A drone's camera ball tilts between two side arms that hang from a turning hood. One part must serve on both sides.

Datum: ball centre; x outward along the tilt axis, z up.
- Continue the ball's 95 mm sphere. The moving middle ends at x 31.5.
- Hold a bearing of 8 x 16 x 5 from x 33. Both sides' bearings must lie in line.
- Carry, round the bearing, a ring of 20 mm bore: a motor stator 33 mm across, x 33.5 to 38.5, or a sensor board. The motor's turning collar reaches radius 20.5, up to x 38.5.
- Limit the tilt to 120 degrees, plus about 2 at each end. The ball has a 4.5 mm pin at radius 27, reaching x 34.5; at mid-travel it stands straight below the axis.
- Fasten to the hood's flat underside at z 55. Its skirt has an inner radius of 43.5 above z 25.
- Lead a thin cable from the axis to the hood, out of sight.
- Load: 9 N at 3.8 g.
- 240 a year, outdoors.

The load is slight, so shape and alignment decide. Sintered PA12 makes the domed cap, its arm and the inner details in one piece, with a 1.5 mm wall. The seats for bearing and stator are then milled, because a pressed bearing needs a closer bore than sintering leaves.

A 20 mm boss holds the bearing inside and the stator or sensor board outside. The arm is 24 mm wide and 8 thick, which keeps it within the skirt. Its top ends in a tenon that enters the hood by 1 mm. The tenon is milled from the bearing's seat, so that two cheeks bring their bearings into line. Two screws from above hold it.

Two 4.5 mm stops stand 72 degrees either side of straight down. With the ball's pin between them they leave about 125 degrees of travel. The cable lies in a channel on the arm's inner face.

CAD program (build123d, mm):

```python
"""Yoke cheek. A side cap of the ball, with its arm up to the hood. Its tenon is milled from the bearing's seat, so that both bearings lie in line."""

import math
from build123d import *

BALL_R = 47.5
BALL_WALL = 1.5
CAP_X = 32.5
HOOD_ROOF = 55
YOKE_SCREW = (CAP_X + 4, 7)
TENON = (8, 24, 1)
TILT_BEARING_X = 33
TILT_MOTOR = (20, 33, 38, 5)
BEARING_688 = (8, 10.6, 16, 5)
TILT_SEAT = BEARING_688[2] / 2 - 0.025
STOP_D = 4.5
STOP_R = 27
CHEEK_STOP = 72


def rod(start, end, d):
    """A round bar between two points."""
    way = Vector(end) - Vector(start)
    return Solid.make_cylinder(d / 2, way.length, Plane(start, z_dir=way))


def block(x0, x1, y0, y1, z0, z1):
    return Solid.make_box(x1 - x0, y1 - y0, z1 - z0, Plane((x0, y0, z0)))


CUT = Mode.SUBTRACT


def at(origin, z=(0, 0, 1), x=None):
    return Plane(origin, x_dir=x, z_dir=z).location


def spot(place, x=0, y=0, z=0):
    return (place * Pos(x, y, z)).position


def pin(place, d, start, end):
    """A cylinder on the Z axis of a place."""
    return rod(spot(place, z=start), spot(place, z=end), d)


def on_x(x):
    """On the tilt axis, facing outward."""
    return at((x, 0, 0), (math.copysign(1, x), 0, 0), (0, 1, 0))


def stop_pin(angle, x0, x1):
    """One of the tilt's hard stops, so many degrees round from straight down."""
    y, z = STOP_R * math.sin(math.radians(angle)), -STOP_R * math.cos(math.radians(angle))
    return rod((x0, y, z), (x1, y, z), STOP_D)


def tenon_outline(play=0):
    """Seen from above."""
    return Pos(YOKE_SCREW[0], 0) * SlotOverall(TENON[1] + play, TENON[0] + play, rotation=90, mode=Mode.PRIVATE)


def tenon(start, play=0):
    return Solid.extrude(tenon_outline(play).face().moved(Pos(0, 0, start)), (0, 0, HOOD_ROOF + TENON[2] - start))


bearing_end, top, head = TILT_BEARING_X + BEARING_688[3], HOOD_ROOF + TENON[2], tenon(HOOD_ROOF - 0.5)
with BuildPart() as cheek:
    add(Solid.make_sphere(BALL_R, Plane.YZ, angle1=math.degrees(math.asin(CAP_X / BALL_R))))
    add([block(CAP_X, CAP_X + TENON[0], -TENON[1] / 2, TENON[1] / 2, 20, HOOD_ROOF - 0.5), head])
    hollow = Solid.make_sphere(BALL_R - BALL_WALL, Plane.YZ, angle1=35)
    add(hollow.cut(pin(on_x(TILT_BEARING_X), TILT_MOTOR[0], 0, 20), *[stop_pin(angle, CAP_X, 45) for angle in (CHEEK_STOP, -CHEEK_STOP)]), mode=CUT)
    add([pin(on_x(TILT_BEARING_X), 2 * TILT_SEAT, 0, BEARING_688[3]), pin(on_x(bearing_end), 13, 0, 6)], mode=CUT)
    add([rod((bearing_end + 3, 0, 0), (bearing_end + 3, 0, 12), 4.2), block(CAP_X, CAP_X + 5, -2.2, 2.2, 24, top)], mode=CUT)  # cable way
    add([pin(Pos(YOKE_SCREW[0], y, top), 1.7, -9, 0) for y in (YOKE_SCREW[1], -YOKE_SCREW[1])], mode=CUT)

result = cheek.part
```
